- Carries a hose clip beside a car compressor; 300,000 a year.
- Datum: an M6 hole in a flat pad on the housing. Directions: "out" from the pad's face, "forward" along the shaft to the pulley, "sideways" away from the engine.
- The clip's seat must end 76 mm sideways and 44 mm forward of the hole, 16 mm below the pad's face, and point sideways with a 20° slope forward.
- The clip is a blind sleeve, 12.4 × 3.06 mm inside at its mouth, 12.13 × 2.79 mm at its blind end and 14.85 mm deep. A barb in its floor, 3 mm wide and 1 mm high, has its catching face 3.7 mm from the blind end.
- A mounting lug lies in between: a bar of 8.9 mm radius along the sideways direction, 11 mm forward of the hole and 9 mm below the pad's face.
- A hand may push the seat's end forward with 50 N.
- Splash, salt, vibration.

One strip of S355, 2.66 mm thick, can be pierced, trimmed and bent in a progressive die, and fills the clip's sleeve with little play. It is zinc plated.

A 16 mm tab lies on the pad under the screw. From there the strip bends 90° and passes in front of the lug with 0.7 mm to spare. The arm, 19 mm wide, steps forward by 24° and 16°, then back by 20°, so that its end has the slope the clip needs. All bends have a 4 mm radius, 1.5 times the thickness.

The last 15 mm narrow to a 12 mm tongue with a 4 mm square window, 3 mm from its tip, for the barb. The arm also has a small bead and a dimple.

A highly loaded section lies beside the tab, 15 mm wide and 68 mm from the load: 50 × 68 / (15 × 2.66² / 6) = 190 MPa. Only the screw's grip resists turning, at 50 × 76 = 3.8 N m.

The part in CadQuery (millimetres):

```python
"""Bracket.

The origin lies where the arm's first bend starts, mid-width on the strip's front face.
x points sideways, y out and z back from the pulley; the M6 hole's mouth is at (-36, 16, 23.3).
PAD_X, STRIP_AT and BRACKET_SCREW are places on the compressor, measured from a point on the shaft's axis:
x out, y toward the engine, z back from the pulley.
"""

import cadquery as cq

PAD_X = 61
BOLT_HOLE = 6.6
STRIP_T, STRIP_W, BEND_R, STRIP_AT = 2.66, 19, 4, (45, -51, 65.7)
LEGS = [(-24, 13), (-16, 12.5), (20, 15)]  # each bend, and the straight after it
TONGUE_W = 12
LATCH_AT = 10
LATCH_W = 4
BEAD = (4.4, 2.7, 0.8)
DIMPLE = (3.5, 1)
BRACKET_SCREW, TAB_W = (-15, 89), 16  # y and z

TAB_X, TAB_Y = STRIP_AT[1] - BRACKET_SCREW[0], PAD_X - STRIP_AT[0] - BEND_R
TAB_AT = cq.Location((TAB_X, TAB_Y, 0), (0, 0, 1), 90)
TAB_HOLE = BRACKET_SCREW[1] - STRIP_AT[2] - STRIP_T - BEND_R


def past_bend(at, angle, thick, r):
    """The frame (x along the strip, z up from its underside) after a bend; positive bends up."""
    pivot = r + thick if angle > 0 else -r
    return at * cq.Location((0, 0, pivot), (0, 1, 0), -angle) * cq.Location((0, 0, -pivot))


def bend(at, width, angle, thick, r):
    """The bent piece of strip that starts at a frame."""
    start, end = ((0, r + thick), (-1, r + thick)) if angle > 0 else ((0, -r), (1, -r))
    piece = cq.Workplane("YZ").moveTo(0, thick / 2).rect(width, thick).revolve(abs(angle), start, end)
    return piece.val().moved(at)


def straight(length, width):
    """A flat piece of strip, from the origin along x."""
    return cq.Workplane("XY").box(length, width, STRIP_T, centered=(False, True, False))


def pressed(leg, x, long, wide, high):
    """Presses a bead with 45 degree sides up through a flat piece of strip."""
    root = 1  # the punch goes on this far below the face
    punch = (
        cq.Workplane("XY", origin=(x, 0, -root))
        .box(long + 2 * high, wide + 2 * high, high + root, centered=(True, True, False))
        .edges("|Z")
        .fillet(wide / 2 + high - 0.1)
        .faces(">Z")
        .edges()
        .chamfer(high)
    )
    return leg.union(punch.translate((0, 0, STRIP_T))).cut(punch)


def bracket_root():
    """The level part under the lug, from the first bend round to the other edge."""
    x, y, w = TAB_X, TAB_Y, STRIP_W / 2
    return [(-2, w, 1.5), (-7, 15, 3), (-19, 15, 3), (-24, y - 2, 1.5), (x + TAB_W / 2, y - 2, 1), (x + TAB_W / 2, y),
            (x - TAB_W / 2, y), (x - TAB_W / 2, 0, 3), (-33, -5, 5), (-24, -5, 5), (-11, 1, 4), (-4, -w, 3)]


corners = [(0, -STRIP_W / 2), (0, STRIP_W / 2), *bracket_root()]
part = cq.Workplane("XY").polyline([c[:2] for c in corners]).close().extrude(STRIP_T)
for x, y, r in (c for c in corners if len(c) > 2):
    part = part.edges("|Z").edges(cq.selectors.NearestToPointSelector((x, y, STRIP_T / 2))).fillet(r)

tab = (
    straight(TAB_HOLE + TAB_W / 2, TAB_W)
    .edges("|Z and >X")
    .fillet(5)
    .faces(">Z")
    .workplane(origin=(TAB_HOLE, 0, 0))
    .hole(BOLT_HOLE)
)
part = part.union(bend(TAB_AT, TAB_W, 90, STRIP_T, BEND_R))
part = part.union(tab.val().moved(past_bend(TAB_AT, 90, STRIP_T, BEND_R)))

# A bead, a dimple, and the window for the clip's barb; the bead stops short of the bend
first = pressed(straight(LEGS[0][1], STRIP_W), LEGS[0][1] / 2, *BEAD)
second = pressed(straight(LEGS[1][1], STRIP_W), LEGS[1][1] / 2, DIMPLE[0], *DIMPLE)
window = (
    cq.Workplane("XY", origin=(LATCH_AT, 0, 0))
    .box(LATCH_W, LATCH_W, 3 * STRIP_T)
    .edges("|Z")
    .fillet(0.5)
)
tongue = straight(LEGS[2][1], TONGUE_W).cut(window)

at = cq.Location((0, 0, 0))
for (angle, length), width, leg in zip(LEGS, (STRIP_W, STRIP_W, TONGUE_W), (first, second, tongue)):
    part = part.union(bend(at, width, angle, STRIP_T, BEND_R))
    at = past_bend(at, angle, STRIP_T, BEND_R)
    part = part.union(leg.val().moved(at))
    at = at * cq.Location((length, 0, 0))

result = part
```
